- Carries the wrist swing drive at the end of a robot's forearm.
- Reference: the drive's axis and the plate face that the drive sits on.
- Drive: a 63 mm nose passes through; a 79 mm flange takes eight M4 screws on a 71 mm circle.
- Forearm: 40 × 40 mm slot profile on the same face, ending 46 mm behind the axis. Slot 8.2 mm wide with 4.3 mm lips; M8 threads 68 and 108 mm behind the axis.
- Cover: one M4 screw from each side, 22 mm behind the axis, on faces 86 mm apart.
- Loads: 70 N m peak about the axis; about 20 N m bending at the first M8 screw, from wrist, tool and a 2 kg part.
- The distance from elbow to wrist must come back after the forearm has been off.
- Make 4 a year.

Drive and forearm sit on the same face, so one flat 12 mm plate of 6061-T6 does the job. It is milled, drilled from both edges in a jig and anodised black. Twelve millimetres also leaves room for the cover's M4 threads in its edges.

The plate is 86 mm wide at the gear and tapers to 40 mm, the forearm's width. Near the first M8 screw it is about 47 mm wide. Taking off the hole and the 3 mm spot face leaves 38 × 9² / 6 = 513 mm³, and 20 N m gives 39 MPa.

Two tongues, 7.9 mm wide, lie in the forearm's slot with their centres 62.5 mm apart. Peak torque presses each with 70 / 0.0625 = 1.1 kN, so the screws needn't hold it by friction alone.

A 4 mm dowel stands 44 mm behind the axis. The forearm's end butts on it, which restores the length after service.

The model, in FreeCAD:

```python
"""Wrist swing plate."""

import math
import FreeCAD as App
import Part
from FreeCAD import Vector

PITCH = {2.5: 0.45, 3: 0.5, 4: 0.7, 5: 0.8, 6: 1, 8: 1.25, 10: 1.5}
TAP_DRILL = {2.5: 2.05, 3: 2.5, 4: 3.3, 5: 4.2, 6: 5, 8: 6.8, 10: 8.5}
CLEAR = {2.5: 2.9, 3: 3.4, 4: 4.5, 5: 5.5, 6: 6.6, 8: 9, 10: 11}
LEAD_IN = 0.5
PILOT_PLAY = 0.05
PIN_D = 4
PIN_SEAT = 3.98
PROFILE = 40
SLOT_NUT_PITCH = 40
TONGUE_W = 7.9
TONGUE_H = 3.5


def circle(d, count, start=0):
    return [polar(d / 2, start + 360 * k / count) for k in range(count)]


def polar(r, angle):
    return r * math.cos(math.radians(angle)), r * math.sin(math.radians(angle))


SMALL = {"nose_d": 63, "pcd": 71, "bolt": 4, "bolts": 8}
PLATE_T = 12
SPOT_FACE = 3
WRIST_HALF = 43
WRIST_NUT_X = -88
FOREARM_END = 46
FOREARM_STOP = (PIN_D / 2 - FOREARM_END, 9)


def outline(points, z=0):
    """A polygon; the third number rounds that corner."""
    corners = [Vector(x, y, z) for x, y, r in points]
    starts, ends, arcs = [], [], []
    for i, corner in enumerate(corners):
        r = points[i][2]
        back = (corners[i - 1] - corner).normalize()
        ahead = (corners[(i + 1) % len(corners)] - corner).normalize()
        half = back.getAngle(ahead) / 2
        inward = (back + ahead).normalize()
        start = corner + back * (r / math.tan(half))
        end = corner + ahead * (r / math.tan(half))
        middle = corner + inward * (r / math.sin(half) - r)
        starts.append(start)
        ends.append(end)
        arcs.append(Part.Arc(start, middle, end).toShape())
    edges = []
    for i, arc in enumerate(arcs):
        edges += [arc, Part.LineSegment(ends[i], starts[(i + 1) % len(starts)]).toShape()]
    return Part.Face(Part.Wire(edges))


def both_sides(points):
    """Completes half an outline by its mirror image about the first axis."""
    return points + [(x, -y, r) for x, y, r in reversed(points)]


def slab(points, z0, z1):
    return outline(points, z0).extrude(Vector(0, 0, z1 - z0))


def block(x0, x1, y0, y1, z0, z1, r):
    return slab([(x0, y0, r), (x1, y0, r), (x1, y1, r), (x0, y1, r)], z0, z1)


def holes(points, d, z0, z1):
    return [Part.makeCylinder(d / 2, z1 - z0, Vector(x, y, z0)) for x, y in points]


def tapped(point, m, depth, direction):
    """A blind thread from a face, drilled two pitches deeper."""
    return [
        Part.makeCylinder(m / 2, depth, point, direction),
        Part.makeCylinder(TAP_DRILL[m] / 2, depth + 2 * PITCH[m], point, direction),
    ]


def seat(d, depth):
    """A bore down from the top face, with its lead-in."""
    profile = Part.makePolygon([
        Vector(0, 0, 0),
        Vector(d / 2 + LEAD_IN, 0, 0),
        Vector(d / 2, 0, -LEAD_IN),
        Vector(d / 2, 0, -depth),
        Vector(0, 0, -depth),
        Vector(0, 0, 0),
    ])
    return Part.Face(profile).revolve(Vector(0, 0, 0), Vector(0, 0, 1), 360)


SLOT_NUT_HOLES = [(-SLOT_NUT_PITCH / 2, 0), (SLOT_NUT_PITCH / 2, 0)]
COVER_SCREW_XS = {"large": -86, "swing": -22, "wrist": 22}


def gear_seat(d, cover_x, half):
    """The gear's nose goes through the plate, its flange is screwed on top; each cover half is screwed to an edge."""
    cuts = [seat(d["nose_d"] + PILOT_PLAY, PLATE_T)]
    cuts += holes(circle(d["pcd"], d["bolts"], 180 / d["bolts"]), d["bolt"], -PLATE_T, 0)
    for s in (-1, 1):
        cuts += tapped(Vector(cover_x, s * half, -PLATE_T / 2), 4, 9.5, Vector(0, -s, 0))
    return cuts


SWING_SCREWS = [(WRIST_NUT_X + x, y) for x, y in SLOT_NUT_HOLES]

part = slab(both_sides([(WRIST_HALF, WRIST_HALF, WRIST_HALF - 1), (-32, WRIST_HALF, 20), (-64, 24, 20), (WRIST_NUT_X - 34, PROFILE / 2, 8)]), -PLATE_T, 0)
for x0, x1 in ((WRIST_NUT_X - 33, WRIST_NUT_X - 26), (WRIST_NUT_X + 26, -FOREARM_END - 2)):
    part = part.fuse(block(x0, x1, -TONGUE_W / 2, TONGUE_W / 2, 0, TONGUE_H, 1))

cuts = gear_seat(SMALL, COVER_SCREW_XS["swing"], WRIST_HALF)
cuts += holes([FOREARM_STOP], PIN_SEAT, -PLATE_T, 0)
cuts += holes(SWING_SCREWS, CLEAR[8], -PLATE_T, 0)
cuts += holes(SWING_SCREWS, 14.5, -PLATE_T, SPOT_FACE - PLATE_T)
for tool in cuts:
    part = part.cut(tool)

result = part.removeSplitter()
Part.show(result)
```
